Two stacked circuit boards in a small drone need six removable contacts between them: battery plus and minus at 0.5 A, and four motor signals. With the lower board's upper face as zero, that board is 1.2 mm thick, has six 0.65 mm plated holes at 1.27 mm pitch, and clears a frame plate by 3 mm underneath; the upper board's underside is at 5 mm and carries a socket that hangs down to 1.6 mm, with funnelled mouths and contacts open up to 4.5 mm. The boards are lowered together blind along four screws, and 5,000 sets are built a year.

This is a catalogue pattern, so I buy a 1.27 mm pin header with a PA6 body, rated 1 A a pin. That is twice the supply current.

The pins are 0.4 mm square. Their diagonal of 0.57 mm passes the 0.65 mm holes with room for solder. Tails 2 mm long come out 0.8 mm under the board, which leaves 2.2 mm to the frame plate. Through-hole tails also take the push of mating better than surface pads would.

The body is 1 mm high and stops 0.6 mm short of the socket, so the spacers set the board gap and the connector never does. The pins rise to 4 mm. That puts 2.4 mm of each inside the socket and leaves 0.5 mm free above the tip. The tips are chamfered to find the funnels, since nobody can see them during assembly.

The part in CadQuery (millimetres):

```python
"""Motor header. Through-hole pins with pointed tips."""

import cadquery as cq

SPACERS = (3, 5, 5)
HEADER_PITCH = 1.27
HEADER_W = 2
HEADER_H = 1
HEADER_PIN = 0.4
HEADER_TAIL = 2
ESC_HEADER_PINS = 6
pins = ESC_HEADER_PINS
gap = SPACERS[1]

header_pins = (
    cq.Workplane("XY", origin=(0, 0, -HEADER_TAIL))
    .rarray(HEADER_PITCH, 1, pins, 1)
    .rect(HEADER_PIN, HEADER_PIN)
    .extrude(HEADER_TAIL + gap - 1)
    .faces(">Z")
    .edges()
    .chamfer(HEADER_PIN / 3)
)

result = (
    cq.Workplane("XY")
    .box(pins * HEADER_PITCH, HEADER_W, HEADER_H, centered=(True, True, False))
    .union(header_pins)
)
```
